Each of a drone's two booms carries a lift motor at both ends on a metal tube. The tube needs a smooth casing in two halves, split along the upright middle plane; this is the left half, 100 a year. Datum: the tube's axis at mid-length, y lengthwise, z up.

- Tube 35 mm in diameter, level in the middle, then rising 6° toward both ends. Its fittings are 45 mm wide, with power leads beside them.
- Motors at y = ±650, feet at z = 76, square to the rising tube. The foot is 52 mm in diameter and 9 mm high; above it turns the 94 mm bell. Each is lowered in from above on a plate that reaches 110 mm toward the wing.
- A finned controller under each motor needs outside air.
- A wing crosses above from y = -109 to 254, its underside down to z = 23. Across the casing it leans about 3°, one way on the left boom and the other way on the right.
- Rain enters at the motors and must drain.
- The casing carries no thrust.

Since the tube takes the thrust, the casing can be thin. I vacuum-form it from ASA with a 1.2 mm wall and paint it. The upright split lets each half come off its tool sideways. Both booms meet the same wing section, so the same left half fits both.

In the middle it is 33 mm from split to side, which leaves about 9 mm beside the 45 mm fittings for leads. At the motors it swells to 60 mm, but this widest line lies 3 mm below the motor's foot, so no wall stands beside the 94 mm bell. The side edges of the motor well pass about 4 mm under the bell, and the well's outer end clears it by 2.5 mm.

Routed openings do the rest. The motor well runs from 114 mm on the wing side of the motor's axis to 49.5 mm beyond it, so motor and plate go in together. A cut-out in the bottom at y = ±632 to ±692 admits air to the controller. The top is cut 4 mm below the wing's underside, so that a left half clears the wing whichever way it leans: at its side by about 2 mm on one boom and 6 mm on the other.

The keel is lowest at mid-length; half of a 5 mm drain hole is there.

CAD program (build123d, mm):

```python
"""Boom shell left."""

import math
from bisect import bisect
from functools import cache
from types import SimpleNamespace
from build123d import *

LEFT = 1
LOWER = -1
BOND = 0.15
DRAFT = math.tan(math.radians(5))  # of a formed wall at its rim
SKIRT, RIM_DIP = 10, 0.3  # how far a shell's room runs on past its rim and its open ends, and how far its curve does
TOOL_EDGE = 0.25
THIN_PLY = 3
THICK_PLY = 6
ROOT_PLY = 9
DRAIN_D = 5
SKIN, EDGE = 1.1, 2  # EDGE is half the trailing edge: two formed rims meet there
BOOM_X = 564
POST = 16
FLAP_GAP = 1.5
PANELS = {
    "wing": SimpleNamespace(
        rows=((0, -120, 280, 64, 14), (1527, -90, 210, 48, 15)),  # x along the span, leading edge, trailing edge, thickness, camber
        hinge=(150, 9), flap_x=736 + FLAP_GAP, flap=((16, 97), (11.5, 60.5)), droop=7, cove=9, servo_z=6, throw=20,  # flap: nose radius and chord at each end
        ribs=((0, ROOT_PLY), (185, THIN_PLY), (367, THIN_PLY), (BOOM_X - POST / 2 - THICK_PLY, THICK_PLY), (BOOM_X + POST / 2, THICK_PLY), (730, THICK_PLY),
              (928, THIN_PLY), (1225, THIN_PLY), (1524, THIN_PLY)),
        tip=((0, -90, 210, 48, 15), (25, -86, 209, 45, 13), (50, -70, 208, 35, 9), (75, -38, 206, 23, 4), (100, 18, 204, 11, 1)), curl=82),
    "tailplane": SimpleNamespace(
        rows=((0, 1014, 1332, 44, -6), (60, 1026, 1328, 42, -5), (100, 1046, 1326, 37, -3), (150, 1061, 1322, 32, 0), (220, 1067, 1318, 29, 0), (493, 1088, 1300, 22, 0)),
        hinge=(1250, 0), flap_x=FLAP_GAP, flap=((10, 82), (7, 50)), droop=0, cove=7, servo_z=0, throw=25,
        ribs=((0, THIN_PLY), (250, THIN_PLY), (490, THIN_PLY)),
        tip=((0, 1088, 1300, 22, 0), (5, 1090, 1300, 21, 0), (10, 1098, 1298, 17, 0), (14, 1116, 1295, 9, 0)), curl=None),
    "fin": SimpleNamespace(
        rows=((0, 1022, 1350, 68, 0), (325, 1148, 1315, 21, 0)),
        hinge=(1250, 0), flap_x=FLAP_GAP, flap=((21.5, 100), (8.5, 65)), droop=0, cove=12, servo_z=-2, throw=25,
        ribs=((0, THIN_PLY), (160, THIN_PLY), (322, THIN_PLY)),
        tip=((0, 1148, 1315, 21, 0), (5, 1151, 1314, 20, 0), (9, 1158, 1313, 17, 0), (12, 1174, 1311, 11, 0)), curl=None)}
BOOM_WALL = 1.2
BOOM_CORNER = 5.2
BOOM_DROP = 40.5
TILT = 6
BOOM = (  # y, keel, chine, crown, half width, roundness of the chine
    (0, -26, 8, 42, 33, 0.55), (150, -26, 8, 42, 33, 0.55), (250, -22, 14, 45, 32, 0.55), (350, -12, 25, 53, 31, 0.55),
    (450, 0, 42, 66, 33, 0.5), (520, 8, 56, 76, 41, 0.38), (580, 15, 66, 83, 53, 0.24), (650, 25, 73, 88, 60, 0.16),
    (695, 39, 75, 89, 52, 0.18), (725, 55, 76, 86, 35, 0.26), (738, 65, 76, 83, 19, 0.4), (745, 73, 76, 79, 7, 0.55))
BOOM_LEVEL = 168
ROTOR_Y = 650
SADDLE_HIGH = 20
BOOM_DRAIN = Plane((0, 0, BOOM[0][1]), z_dir=(0, 0, -1))  # rain that enters at the motors and round the wing leaves at the keel's lowest point
MOTOR_PLATE_THICK = 5
WELL_HALF, WELL_TAIL, WELL_Z = 49.5, 114, (7, 3.5)  # the opening in the pod's top, from the motor's foot
INLET = ((632, 35), (692, 43))  # y, z of the air inlet's upper corners
X = Vector(1, 0, 0)


def pierce(spots, d, reach=8):
    """A hole square through a shell at each spot."""
    with Locations(*spots):
        Cylinder(d / 2, reach, mode=Mode.SUBTRACT)


def steps(start, end, count, power=1.0):
    return [start + (end - start) * (k / count) ** power for k in range(count + 1)]


def closed(paths):
    """A closed wire through runs of points: two make a line, three an arc, more a spline. Lines bridge the gaps."""
    edges = []
    for path, following in zip(paths, paths[1:] + paths[:1]):
        if len(path) > 3:
            edges.append(Edge.make_spline(path, parameters=list(range(len(path)))))
        elif len(path) > 1:
            edges.append(Edge.make_three_point_arc(*path) if len(path) == 3 else Edge.make_line(*path))
        if (path[-1] - following[0]).length > 1e-5:
            edges.append(Edge.make_line(path[-1], following[0]))
    return Wire(edges)


def flat(paths):
    face = Face(closed([[Vector(*point) for point in path] for path in paths]))
    return face if face.normal_at().Z > 0 else -face


@cache
def slopes_of(rows):
    rates = [[(v - u) / (b[0] - a[0]) for u, v in zip(a, b)] for a, b in zip(rows, rows[1:])]
    return [rates[0], *([2 * p * q / (p + q) if p * q > 0 else 0 for p, q in zip(a, b)] for a, b in zip(rates, rates[1:])), rates[-1]]


@cache
def blend(rows, s):
    """The row at s, on curves that pass through the given rows and never overshoot them."""
    slopes, k = slopes_of(rows), bisect([row[0] for row in rows], s) - 1
    if not 0 <= k < len(rows) - 1:
        k = max(k, 0)
        return [value + slope * (s - rows[k][0]) for value, slope in zip(rows[k], slopes[k])]
    h = rows[k + 1][0] - rows[k][0]
    t = (s - rows[k][0]) / h
    return [(1 + 2 * t) * (1 - t) ** 2 * a + t * (1 - t) ** 2 * h * p + t * t * (3 - 2 * t) * b + t * t * (t - 1) * h * q
            for a, b, p, q in zip(rows[k], rows[k + 1], slopes[k], slopes[k + 1])]


def bezier(poles, t):
    weights = ((1 - t) ** 3, 3 * t * (1 - t) ** 2, 3 * t * t * (1 - t), t**3)
    return tuple(sum(w * pole[i] for w, pole in zip(weights, poles)) for i in (0, 1))


def naca(u):
    """Half the thickness and the camber of a four-digit aerofoil, each as a share of its greatest."""
    thick = 5 * (0.2969 * math.sqrt(u) - 0.126 * u - 0.3516 * u**2 + 0.2843 * u**3 - 0.1036 * u**4)
    return thick, 1 - ((u - 0.4) / (0.4 if u < 0.4 else 0.6)) ** 2


@cache
def foil(rows, face, side=LEFT):
    def point(s, t):
        _, nose, tail, thickness, camber = blend(rows, s)
        u = 1 - math.cos(math.pi * t / 2)
        thick, arch = naca(u)
        return nose + u * (tail - nose), thick * thickness + face * arch * camber + EDGE * u

    return SimpleNamespace(point=point, place=lambda s, a, b: Vector(side * s, a, face * b), spans=((0, 1, 22),))


@cache
def boom(side):
    def point(s, t):
        _, keel, chine, crown, half, full = blend(BOOM, abs(s))
        rim, flat_run = (keel, 0.2 + 0.65 * full) if t < 0.5 else (crown, 0.58)
        poles = ((rim, 0), (rim + math.copysign(DRAFT * flat_run * half, chine - rim) * min(1, abs(chine - rim) / half * 2.5), flat_run * half),
                 (chine + (full if t < 0.5 else 0.3 + 0.45 * full) * (rim - chine), half), (chine, half))
        return bezier(poles, 2 * min(t, 1 - t))

    return SimpleNamespace(point=point, place=lambda s, a, b: Vector(side * b, s, a), spans=((0, 0.5, 9), (0.5, 1, 9)))


def normal(surface, s, t):
    """Outward, as (s, a, b)."""
    (a0, b0), (a1, b1) = surface.point(s, max(t - 1e-4, 0)), surface.point(s, min(t + 1e-4, 1))
    (c0, d0), (c1, d1) = surface.point(s - 0.05, t), surface.point(s + 0.05, t)
    way = ((c1 - c0) * (b1 - b0) - (d1 - d0) * (a1 - a0), -0.1 * (b1 - b0), 0.1 * (a1 - a0))
    return [part / math.hypot(*way) for part in way]


def inset(surface, s, t, depth):
    """The point of section s that lies so deep under the surface."""
    source, way = s, (0, 0, 0)
    for _ in range(3 if depth else 0):
        way = normal(surface, source, t)
        source = s + depth * way[0]
    a, b = surface.point(source, t)
    return a - depth * way[1], b - depth * way[2]


def edge_lean(surface, s):
    """How far the rim of a swept trailing edge leans out, along the chord."""
    return 0.65 * SKIN * math.hypot(1, surface.point(s + 0.5, 1)[0] - surface.point(s - 0.5, 1)[0])


def section(surface, s, depth):
    """Runs of (a, b) from rim to rim. An inner section stops short of a blunt trailing edge."""
    runs = [[inset(surface, s, t, depth) for t in steps(*span)] for span in surface.spans]
    if surface.point(s, 1)[1] > 1:
        runs[-1][-1] = (surface.point(s, 1)[0] - edge_lean(surface, s) * depth / SKIN, runs[-1][-1][1])
    return runs


def half_wire(surface, s, depth=0.0):
    """A section closed on the parting; an inner one runs on past it as a drafted skirt."""
    runs = section(surface, s, depth)
    (a0, _), (a1, b1) = runs[0][0], runs[-1][-1]
    if depth:
        runs[0][0], runs[-1][-1] = (a0, -RIM_DIP), (a1, -RIM_DIP)
        if b1 > 0.1:
            runs[-1][-1] = (a1 - TOOL_EDGE, b1)
            runs.append([(a1 - TOOL_EDGE * (1 - math.sin(turn)), b1 - TOOL_EDGE * (1 - math.cos(turn))) for turn in steps(0, math.pi / 2, 2)])
        runs += [[(a1 + DRAFT * SKIRT, -SKIRT)], [(a0 - DRAFT * SKIRT, -SKIRT)]]
    elif b1 > 1:
        runs.append([(a1 + edge_lean(surface, s), 0)])
    return closed([[surface.place(s, *point) for point in run] for run in runs])


def half_body(surface, stations, depth=0.0):
    return Solid.make_loft([half_wire(surface, s, depth) for s in stations], ruled=len(stations) == 2)


BOOM_END = BOOM[-1][0]
MOTOR_RISE = SADDLE_HIGH + MOTOR_PLATE_THICK  # from the tube's axis to the motor's foot
BOOM_RUN = (ROTOR_Y - BOOM_LEVEL + MOTOR_RISE * math.sin(math.radians(TILT))) / math.cos(math.radians(TILT))  # from the bend to the motor's axis


def arm_place(end, along=BOOM_RUN, up=0.0):
    """On the rising end of a boom's tube, with y pointing away from the wing."""
    return Rot(0, 0, 90 - 90 * end) * Pos(0, BOOM_LEVEL, 0) * Rot(TILT, 0, 0) * Pos(0, along, up)


@cache
def boom_body(side, depth):
    reach = BOOM_END - depth
    return half_body(boom(side), [reach * math.sin(math.pi / 2 * (0.96 * share)) / math.sin(0.48 * math.pi) for share in steps(-1, 1, 60)], depth)


def well_points(gap=0.0):
    """Seen from the side, from the motor's foot."""
    return (gap - WELL_TAIL, WELL_Z[0] + gap), (WELL_HALF, WELL_Z[1] + gap), (WELL_HALF, 40), (gap - WELL_TAIL, 40)


def boom_cuts():
    """The shell's openings seen from the side, as (y, z)."""
    rows = PANELS["wing"].rows
    under = [(a, BOOM_DROP - b - 4) for a, b in (inset(foil(rows, LOWER), BOOM_X, t, 0) for t in steps(0.12, 1, 12))]
    _, nose, tail, _, _ = blend(rows, BOOM_X - 30)
    under = [(nose - 3, BOOM_DROP - 6), *under[1:-1], (tail + 4, under[-1][1])]
    cuts = {"wing seat": flat([under, [(under[-1][0], 70)], [(under[0][0], 70)]])}
    for which, end in (("front", -1), ("rear", 1)):
        well = [(arm_place(end, BOOM_RUN + y, MOTOR_RISE + z)).position for y, z in well_points()]
        cuts[f"{which} motor well"] = flat([[(p.Y, p.Z)] for p in well])
        cuts[f"{which} air way"] = flat([[(end * y, z)] for y, z in (*INLET, (INLET[1][0], 0), (INLET[0][0], 0))])
    return {label: face.fillet_2d(BOOM_CORNER, face.vertices()) for label, face in cuts.items()}


@cache
def make_boom_shell(side):
    with BuildPart() as shell:
        add(boom_body(side, 0))
        split(bisect_by=Plane((side * BOND / 2, 0, 0), z_dir=X * side))
        add(boom_body(side, BOOM_WALL), mode=Mode.SUBTRACT)
        extrude([Plane.YZ * face for face in boom_cuts().values()], amount=100, both=True, mode=Mode.SUBTRACT)
        pierce([BOOM_DRAIN], DRAIN_D)
    return shell.part


def point(place, *at):
    return (place * Pos(*at)).position


result = make_boom_shell(LEFT)
```
